A gripper lifts items of up to 2.1 kg by friction alone, pressing with 84 N from each side and 100 N at peak. This is the lining of its fingertip, bonded to a flat plate of 30 × 17 mm with 2 mm corner radii. When the gripper is shut the two plates stand about 3.3 mm apart, and thin items such as slides must still be held. It meets oils and cleaning splashes; 5,000 a year.

Holding 2.1 kg takes 21 N of friction from two faces pressed with 84 N each, so a friction coefficient of 0.125 is the least that will do. Bare metal comes close to that when wet; rubber, dry or wet with water, gives several times as much and is kind to glass. NBR also stands oil, but it doesn't grip well through it: under a film of oil or soapy cleaner smooth rubber can fall to about 0.1, and the two faces then hold only 17 N, or 1.7 kg at rest and less as the arm starts and stops. Oily or soapy items and pads must therefore be wiped before any lift.

A thickness of 1.5 mm on each side fills the 3.3 mm between the shut plates but for 0.3 mm, so thin items are still gripped. It is also thin enough not to let the item sway: 100 N over about 500 mm² press it with only 0.2 MPa.

The pad covers the whole plate, corners included, so no metal edge meets the work. A flat outline like this is cut from sheet with a steel-rule die, and it has no holes because it is bonded.

The model, in build123d:

```python
"""Finger pad."""

import math
from functools import cache
from build123d import *

FINGER_WIDE = 17
TIP_LENGTH = 30
RUBBER = 1.5


def corners(points):
    """A closed outline as (point, arc centre or None). A third number breaks a corner: a chamfer, or a radius if negative."""
    out = []
    for before, (x, y, *size), after in zip(points[-1:] + points[:-1], points, points[1:] + points[:1]):
        if not size:
            out.append(((x, y), None))
            continue
        p = Vector(x, y)
        a, b = (Vector(*before[:2]) - p).normalized(), (Vector(*after[:2]) - p).normalized()
        half = math.acos(a.dot(b)) / 2
        leg = size[0] if size[0] > 0 else -size[0] / math.tan(half)
        centre = None if size[0] > 0 else tuple(p + (a + b).normalized() * (leg / math.cos(half)))[:2]
        out += [(tuple(p + a * leg)[:2], None), (tuple(p + b * leg)[:2], centre)]
    return out


def outline(points, plane=Plane.XY):
    """The face inside such an outline."""
    path, edges = corners(points), []
    for (a, _), (b, centre) in zip(path[-1:] + path[:-1], path):
        a, b = Vector(a), Vector(b)
        if centre:
            c = Vector(centre)
            edges.append(Edge.make_three_point_arc(a, c + ((a + b) / 2 - c).normalized() * (a - c).length, b))
        else:
            edges.append(Edge.make_line(a, b))
    face = Face(Wire(edges))
    return plane * (face if face.normal_at().Z > 0 else -face)


def tip_outline():
    return [(x * TIP_LENGTH / 2, y * FINGER_WIDE / 2, -2) for x, y in ((-1, -1), (1, -1), (1, 1), (-1, 1))]


@cache
def make_finger_pad():
    with BuildPart() as pad:
        extrude(outline(tip_outline()), RUBBER)
    return pad.part


result = make_finger_pad()
```
